- Closes the opening under a drone's tail boom through which the tail motor's speed controller is fitted and changed.
- Datum: front end of the opening, on the centreline.
- Opening: seen from the side, a round-ended slot 97 x 16 mm that follows the belly's 5.6° rise and cuts away the underside. The boom is about 54 mm wide at its front end and 42 mm at the rear.
- Skin round it: 1 mm ABS, with no frame at the rear edge.
- A lug inside the boom, 6.5 mm behind the front end, can take one 2.2 mm screw.
- The controller's heat sink, 36 x 20 mm, starts 15 mm behind the front end and hangs 2 to 6 mm below the belly.
- Air must reach its fins in flight.
- -35 to +40 °C, wet grass; 40 needed yearly.

The door carries on a belly that curves both ways and needs a catch on its inside. Sintered PA12 gives shell and catch in one piece, and is tough enough to be clipped on in the cold.

The shell is as thick as the skin, about 1 mm, with a 0.3 mm gap all round. At the rear there is nothing to screw into, so the door has a fork 8 mm wide. It reaches 3 mm past the opening, with one lip outside the skin and one inside. The door hooks on there and swings up, and a single screw at the front holds it.

The heat sink stands out through a window of 43 x 23 mm. That leaves 1.5 mm at each side and in front, and 5.5 mm behind, so air can pass the fins and go into the boom. At least 8 mm of shell, measured round the curve, remains on each side of the window.

The part in build123d (millimetres):

```python
"""Boom door, drawn in place on the fuselage: x to port, y aft from the nose, z up.

The front end of the opening, on the centreline, lies at y = 565.5, z = -20.8.
"""

import math
from bisect import bisect
from functools import cache
from build123d import *

BOND = 0.2  # glue line
HULL = [(4, 0, -2, -2), (16, 16, -22, 13), (43, 30, -35, 27), (93, 46, -49, 43), (161, 55, -58, 57), (240, 58, -60, 65),
        (319, 56, -55, 66), (397, 48, -45, 61), (476, 38, -33, 54), (555, 28, -22, 48), (653, 21, -12, 42),
        (751, 20, -8, 39), (840, 21, -6, 38), (894, 18, 0, 33), (923, 0, 13, 13)]
NOSE, TAIL = HULL[0][0], HULL[-1][0]
FULLNESS = 2.3  # 2 would be an ellipse
HULL_SKIN = 1.0
KEEL_GAIN = 0.13  # the sheet is drawn less at keel and spine, and stays that much thicker


def through(rows, x):
    """The row at x, on curves that pass through all the rows and never overshoot them."""
    i = min(max(bisect([r[0] for r in rows], x) - 1, 0), len(rows) - 2)
    step = rows[i + 1][0] - rows[i][0]
    t, out = (x - rows[i][0]) / step, []
    for c in range(1, len(rows[0])):
        rates = [(b[c] - a[c]) / (b[0] - a[0]) for a, b in zip(rows, rows[1:])]
        slopes = [rates[0], *(2 * p * q / (p + q) if p * q > 0 else 0 for p, q in zip(rates, rates[1:])), rates[-1]]
        out.append((1 + 2 * t) * (1 - t) ** 2 * rows[i][c] + t * t * (3 - 2 * t) * rows[i + 1][c]
                   + t * (1 - t) * step * ((1 - t) * slopes[i] - t * slopes[i + 1]))
    return out


def hull_row(y, inset=0.0):
    """Half width, middle height and half height at station y, inset below the outer skin."""
    turn = lambda at, lost: math.acos(1 - 2 * (at - NOSE - lost) / (TAIL - NOSE - 2 * lost))
    half, bottom, top = through([(turn(r[0], 0), *r[1:]) for r in HULL], turn(y, inset))
    skin, ends = min(max(inset, 0), HULL_SKIN), 0.55 * math.cos(turn(y, inset)) ** 8  # keeps the skin even round nose and tail
    flank, keel = inset - skin * ends, inset + skin * (KEEL_GAIN * (1 - ends) - ends)
    return max(half - flank, 0.6), (top + bottom) / 2, max((top - bottom) / 2 - keel, 0.6)


def hull_stations(inset=0.0):
    """Stations that crowd toward nose and tail."""
    turns = [0.03 + (math.pi - 0.06) * k / 40 for k in range(41)]
    return [NOSE + inset + (TAIL - NOSE - 2 * inset) * (1 - math.cos(t)) / 2 for t in turns]


def hull_section(y, inset=0.0):
    """The whole section at y, as one smooth ring."""
    half, mid, high = hull_row(y, inset)
    points = []
    for k in range(24):
        s, c = math.sin(math.pi * k / 12), -math.cos(math.pi * k / 12)
        r = (abs(s) ** FULLNESS + abs(c) ** FULLNESS) ** (-1 / FULLNESS)
        points.append(Vector(half * r * s, y, mid + high * r * c))
    return Wire([Edge.make_spline(points, periodic=True, parameters=list(range(25)))])


@cache
def hull(inset=0.0):
    """The fuselage as a solid, inset below its outer skin."""
    return Solid.make_loft([hull_section(y, inset) for y in hull_stations(inset)])


def hull_z(x, y, side, inset=0.0):
    """Height of the top (side 1) or the belly (side -1) at x, y."""
    half, mid, high = hull_row(y, inset)
    return mid + side * high * (1 - abs(x / half) ** FULLNESS) ** (1 / FULLNESS)


def on_hull(x, y, side):
    """The plane that touches the top or the belly at x, y; its z points out."""
    at = lambda u, v: Vector(u, v, hull_z(u, v, side))
    across, along = at(x + 0.1, y) - at(x - 0.1, y), at(x, y + 0.1) - at(x, y - 0.1)
    return Plane(at(x, y), x_dir=across, z_dir=across.cross(along) * side)


def rod(start, end, diameter):
    start, end = Vector(start), Vector(end)
    return Solid.make_cylinder(diameter / 2, (end - start).length, Plane(start, z_dir=end - start))


def box(x0, x1, y0, y1, z0, z1):
    return Solid.make_box(x1 - x0, y1 - y0, z1 - z0, Plane((x0, y0, z0)))


def bore(plane, diameter, below, above):
    """A round bar on the plane's z axis."""
    return rod(plane.origin - plane.z_dir * below, plane.origin + plane.z_dir * above, diameter)


INSIDE = HULL_SKIN + BOND  # where pieces that are bonded into the skin begin
BOOM_TUBE_D = 16
BOOM_TUBE_Z = 14
SINK = (36, 20, 18)
SINK_X = -11.5
TAIL_ESC = Pos(0, 610, BOOM_TUBE_Z - BOOM_TUBE_D / 2) * Rot(0, 0, 90)
DOOR, DOOR_GAP = (613.5, -14.5, 97, 16, 5.6), 0.3  # under that speed controller: y, z, length, width and turn
DOOR_END = DOOR[0] + DOOR[2] / 2
DOOR_SCREW = on_hull(0, 572, -1)


def through_hull(y, z, length, width, turn, less=0.0):
    """All that lies behind an opening as seen from the side, less a margin."""
    with BuildPart() as prism:
        with BuildSketch(Plane.YZ):
            with Locations((y, z)):
                SlotOverall(length - 2 * less, width - 2 * less, rotation=turn)
        extrude(amount=80, both=True)
    return prism.part


# A fork at its rear end takes the skin's edge, and one screw holds its front
with BuildPart() as door:
    add((hull() & through_hull(*DOOR, DOOR_GAP)) - hull(HULL_SKIN))
    add((hull(-1.3) & box(-4, 4, DOOR_END - 7, DOOR_END + 3, -30, 0)) - hull(INSIDE + 1.3))
    add((hull(-BOND) & box(-6, 6, DOOR_END - 1.5, DOOR_END + 5, -30, 0)) - hull(INSIDE + 0.1), mode=Mode.SUBTRACT)
    add(bore(DOOR_SCREW, 2.5, 3, 3), mode=Mode.SUBTRACT)
    # The heat sink stands out through this window, and the tail rotor draws air in along its fins and out of the open tail
    with BuildSketch(Plane.XY):
        with Locations((0, TAIL_ESC.position.Y + SINK_X + 2)):
            RectangleRounded(SINK[1] + 3, SINK[0] + 7, 2)
    extrude(amount=-30, mode=Mode.SUBTRACT)

result = door.part
```
